- Two of these, one on each side, hold a robot column's upright hollow foot down on its steel base plate.
- Datum for each: the corner where the foot's outer face meets the plate, level with the middle of the column inside. Sizes in mm.
- Foot: 111 wide, reaching 59.5 to the rear of the middle and further to the front; aluminium wall 4 thick, with two 5.5 holes 9 up and 10 to either side of the middle.
- Plate: two M5 threads, 7 out from the wall and 28 to either side.
- Inside the foot a sliding column comes down to 26 above the plate and nearly touches the wall. Anything in there must stay below it.
- Worst load: the robot's arms and a push rock the foot with 170 N m, in any direction.
- Used indoors, where shoes and brooms hit it.
- 400 a year.

Two rows of screws at right angles call for a solid corner piece. A bent sheet angle would flex at its bend, so I saw 80 mm lengths from 6061 strip, 14 mm wide and 27 high, and drill them from two sides.

Rocked backwards, the foot tips over its rear edge, 59.5 mm from the brackets' middle. They hold it with 170 / 0.0595 = 2,860 N, or a mean of 715 N for each plate or wall screw. Sideways, one bracket holds it alone, with about 1,500 N. The wall pulls 7 mm inside the plate screws, though, and the bracket pries on its outer edge, 7 mm outside them, which can double their load. The front ones, 87.5 mm from the foot's rear edge, then take at most 2 x 170 / (2 x 0.0875) = 1,940 N each. An M5 of class 8.8 bears 8,000 N, so this is still easy for it.

All heads sit in 9.5 mm counterbores. The plate screws bear 11 mm up, and an M5x20 then reaches 9 mm into the plate. The wall screws bear 8 mm out, which leaves 8 mm of an M5x20 inside the foot for a lock nut. At 9 mm up, that nut ends below 14 mm, clear of the column. The outer top edge is bevelled, so that shoes and brooms slide off.

The part in CadQuery (millimetres):

```python
"""Foot bracket."""

import cadquery as cq

CLEAR = {2.5: 2.9, 3: 3.4, 4: 4.5, 5: 5.5, 6: 6.6, 8: 9}
SINK = {2.5: 4.8, 3: 6.5, 4: 7.8, 5: 9.5, 6: 11}  # counterbores for cap screws


def grid(us, vs):
    return [(u, v) for u in us for v in vs]


def both(v):
    return (-v, v)


BRACKET_W, BRACKET_H, BRACKET_L, BRACKET_DOWN, BRACKET_ACROSS = 14, 27, 80, both(28), grid(both(10), [9])

BRACKET = [(0, 0), (BRACKET_W, 0), (BRACKET_W, 17), (3, BRACKET_H), (0, BRACKET_H)]

result = (
    cq.Workplane("XZ")
    .polyline(BRACKET)
    .close()
    .extrude(BRACKET_L / 2, both=True)
    .copyWorkplane(cq.Workplane("XY", origin=(0, 0, BRACKET_H)))
    .pushPoints(grid([BRACKET_W / 2], BRACKET_DOWN))
    .cboreHole(CLEAR[5], SINK[5], BRACKET_H - 11)
    .copyWorkplane(cq.Workplane("YZ", origin=(BRACKET_W, 0, 0)))
    .pushPoints(BRACKET_ACROSS)
    .cboreHole(CLEAR[5], SINK[5], BRACKET_W - 8)
)
```
